Eight magnets drive the table of a linear motor stage, and this part holds them at their pitch and closes their flux on the side away from the coils. From its centre (x across, y along the travel), six magnets of 20 x 8 x 3 mm stand at y ±4.5, ±13.5 and ±22.5 mm and two of 20 x 4 x 3 mm at y ±29.5 mm, long side across, with alternating poles of about 1.4 T remanence, to be bonded on. It goes into a table pocket 31.6 x 64.6 mm with 3 mm corner radii and M2 threads at (±13, ±22.5) mm; the motor's peak thrust is 12 N, the air is dry, and 200 are made a year.

Flux has to cross from each magnet to the next, so the part is steel: a 31 x 64 x 4 mm plate of S235, laser-cut, then slotted on the mill, drilled and nickel plated against rust.

Neighbouring magnets pull at each other while the glue sets. Slots 0.4 mm deep and 8.2 mm wide hold them at 9 mm pitch, with 0.1 mm a side for glue and 0.8 mm lands between. The outermost slots run out at the plate's ends, where 4.6 mm remains for the narrow magnets.

Under a slot 3.6 mm of steel is left. Half a wide magnet's flux, taken at its full remanence, gives 1.4 x 4 / 3.6 = 1.6 T there, still below the saturation of mild steel at about 2 T. The four 2.2 mm screw holes lie in the slots beyond the magnets' ends, so the heads clear the magnets by about 1 mm.

CAD program (CadQuery, mm):

```python
"""Magnet yoke. Shallow slots set the magnets at the pole pitch"""

import cadquery as cq

GLUE_GAP = 0.1
POLE = 9
POLES = 8
MAGNET_W = 8
SLOT_YS = [POLE * (k - (POLES - 1) / 2) for k in range(POLES)]
MAGNET_YS = SLOT_YS[1:-1]
YOKE_W, YOKE_L, YOKE_T, YOKE_R, SLOT_W, SLOT_H = 31, 64, 4, 3, MAGNET_W + 2 * GLUE_GAP, 0.4
YOKE_SCREWS = [(side * 13, y) for side in (-1, 1) for y in (MAGNET_YS[0], MAGNET_YS[-1])]
M2_CLOSE = 2.2

slots = (
    cq.Workplane("XY")
    .pushPoints([(0, y) for y in SLOT_YS])
    .rect(YOKE_W, SLOT_W)
    .extrude(SLOT_H)
)

yoke = (
    cq.Workplane("XY")
    .box(YOKE_W, YOKE_L, YOKE_T, centered=(True, True, False))
    .edges("|Z")
    .fillet(YOKE_R)
    .cut(slots)
    .faces(">Z")
    .workplane(origin=(0, 0, 0))
    .pushPoints(YOKE_SCREWS)
    .hole(M2_CLOSE)
)

result = yoke
```
